A cooling fan sits inside the removable back hatch of a robot and moves air through slots in it. The hatch is curved and only 2.5 mm thick; the fan needs a flat seat and must not draw its air round its own edge. Please design the piece that joins them.

Take the centre of the fan's seat as datum. The hatch's inner face lies 15 mm behind it at the middle, about 11 mm at the top and 18 mm at the bottom of a 66 mm square; its exact curve comes with the hatch's surface data. Nine slots, up to 54 mm long, form a rounded field 50 mm high on the same centre.

The fan is 60 x 60 x 15 mm with a 57 mm throat and M4 holes on a 50 mm square. It weighs about 40 g and gets replaced from inside. No screws may show outside. Yearly need: 100.

The piece is a short tunnel with one flat end and one that fits the hatch, so it is printed in ABS on the flat end. Hatch and duct are both thin plastic parts that carry little, and a bond with a 0.1 mm glue line keeps screws out of sight.

The passage is 57 mm round, equal to the fan's throat. It also encloses the whole field of slots, so all the air goes through them and none leaks back round the fan.

The outline is 66 mm square, 3 mm larger than the fan on each side. That leaves 4.5 mm of wall at its thinnest, for the bond.

Screws straight into ABS would wear with each change of fan. Four holes, 5 mm wide and 9 mm deep, take M4 heat-set inserts; even near the top, where the duct is shallowest, they don't reach the hatch.

CAD program (CadQuery, mm):

```python
"""Fan duct. The origin is the centre of the fan's seat; y points to the top, and the hatch lies toward -z."""

import math
from functools import cache
import cadquery as cq

BODY = (
    (45, 0, 230, -252, 15, 232, 3.0, 2.8),
    (52, 0, 243, -276, 12, 247, 3.1, 2.8),
    (103, 13, 275, -294, 11, 260, 3.0, 2.7),
    (141, 44, 292, -300, 12, 264, 2.8, 2.6),
    (169, 64, 295, -291, 13, 265, 2.8, 2.5),
    (175, 79, 293, -257, 13, 265, 3.1, 2.5),
    (181, 91, 291, -229, 14, 265, 3.4, 2.5),
    (222, 80, 285, -219, 15, 264, 3.7, 2.5),
    (297, 50, 270, -205, 16, 261, 3.8, 2.5),
    (388, 20, 244, -187, 18, 254, 4.0, 2.5),
    (481, 0, 211, -176, 19, 241, 4.1, 2.5),
    (565, 0, 181, -166, 22, 222, 4.2, 2.6),
    (633, 0, 168, -149, 25, 207, 4.3, 2.7),
    (678, 0, 165, -122, 29, 203, 3.8, 2.7),
    (708, 0, 177, -124, 36, 207, 2.7, 2.6),
    (732, 0, 198, -186, 33, 224, 2.1, 2.4),
    (774, 0, 224, -229, 15, 243, 2.4, 2.2),
    (831, 0, 238, -232, -6, 245, 3.0, 2.2),
    (890, 0, 239, -211, -21, 224, 3.3, 2.1),
    (945, 0, 218, -200, -45, 178, 3.3, 2.0),
    (992, 0, 179, -186, -63, 110, 3.1, 2.0),
    (1026, 0, 119, -162, -74, 32, 2.8, 2.0),
    (1042, 0, 48, -108, -66, -19, 2.0, 2.0),
    (1043, 0, 8, -70, -62, -54, 2.0, 2.0),
)
SKIRT_Z = BODY[0][0]
HATCH_WALL = 2.5
VENT_Z = 345
FAN_Y, FAN_PITCH = 243, 50
GLUE_LINE = 0.1


@cache
def blend(rows, u):
    """The row at u, from 0 to len(rows) - 1, on the cubic B-spline that the rows control."""
    beyond = lambda a, b: [2 * p - q for p, q in zip(a, b)]
    padded = [beyond(rows[0], rows[1]), *rows, beyond(rows[-1], rows[-2])]
    k = min(max(int(u), 0), len(rows) - 2)
    t = u - k
    weights = ((1 - t) ** 3, 3 * t ** 3 - 6 * t * t + 4, -3 * t ** 3 + 3 * t * t + 3 * t + 1, t ** 3)
    return [sum(w * v for w, v in zip(weights, column)) / 6 for column in zip(*padded[k:k + 4])]


def oval(turn, fullness):
    c, s = math.cos(turn), math.sin(turn)
    r = (abs(c) ** fullness + abs(s) ** fullness) ** (-1 / fullness)
    return r * c, r * s


def body_point(u, turn):
    z, rise, half, front, widest, back, full_front, full_back = blend(BODY, u)
    ahead = math.sin(turn) < 0
    x, y = oval(turn, full_front if ahead else full_back)
    return cq.Vector(half * x, widest + y * (widest - front if ahead else back - widest), z + rise * (x ** 4 if ahead else 1))


def normal(point, u, turn, step=0.01):
    return (point(u, turn + step) - point(u, turn - step)).cross(point(u + step, turn) - point(u - step, turn)).normalized()


def loop(point, u, wall, count, level=None, arcs=12):
    """A closed section in so many arcs, wall inside the surface; level lays it flat at that z."""
    turns = [math.pi / 2 + 2 * math.pi * k / count for k in range(count)]
    points = [point(u, t) - normal(point, u, t) * wall for t in turns]
    if level is not None:
        ways = [(point(u + 0.01, t) - point(u, t)).normalized() for t in turns]
        if min(abs(w.z) for w in ways) > 0.6:
            points = [p + w * ((level - p.z) / w.z) for p, w in zip(points, ways)]
        points = [cq.Vector(p.x, p.y, level) for p in points]
    at, span = lambda k: points[k % count], count // arcs
    slope = lambda k: ((at(k + 1) - at(k - 1)) * 8 - at(k + 2) + at(k - 2)) * (1 / 12)
    return cq.Wire.assembleEdges([
        cq.Edge.makeSpline([at(k + i) for i in range(span + 1)], tangents=[slope(k), slope(k + span)],
                           parameters=list(range(span + 1)), scale=False)
        for k in range(span // 2, count, span)])


def sculpt(point, last, wall, sections, count, levels, arcs=12):
    """A solid lofted through sections from row 0 to row last, with flat ends at the two levels."""
    flat = {0: levels[0], sections: levels[1]}
    return cq.Solid.makeLoft([loop(point, last * k / sections, wall, count, flat.get(k), arcs) for k in range(sections + 1)])


def body(wall=0):
    """Body and head, wall inside the skin."""
    return sculpt(body_point, len(BODY) - 1, wall, 46, 48, (SKIRT_Z + wall, BODY[-1][0] - wall))


INSERT_L = {3: 6, 4: 8}

plane = cq.Plane((0, FAN_Y + GLUE_LINE, VENT_Z), (1, 0, 0), (0, -1, 0))
wall = HATCH_WALL
size = (66, 66)
opening = 28.5
thread = 4

block = (
    cq.Workplane("XY")
    .rect(*size)
    .extrude(-40)
    .edges("|Z")
    .fillet(8)
    .pushPoints([(0, 0)])
    .hole(2 * opening)
    .intersect(cq.Workplane(obj=body(wall).moved(cq.Location(plane).inverse)))
    .rarray(FAN_PITCH, FAN_PITCH, 2, 2)
    .hole(thread + 1, INSERT_L[thread] + 1)
)

result = block
```
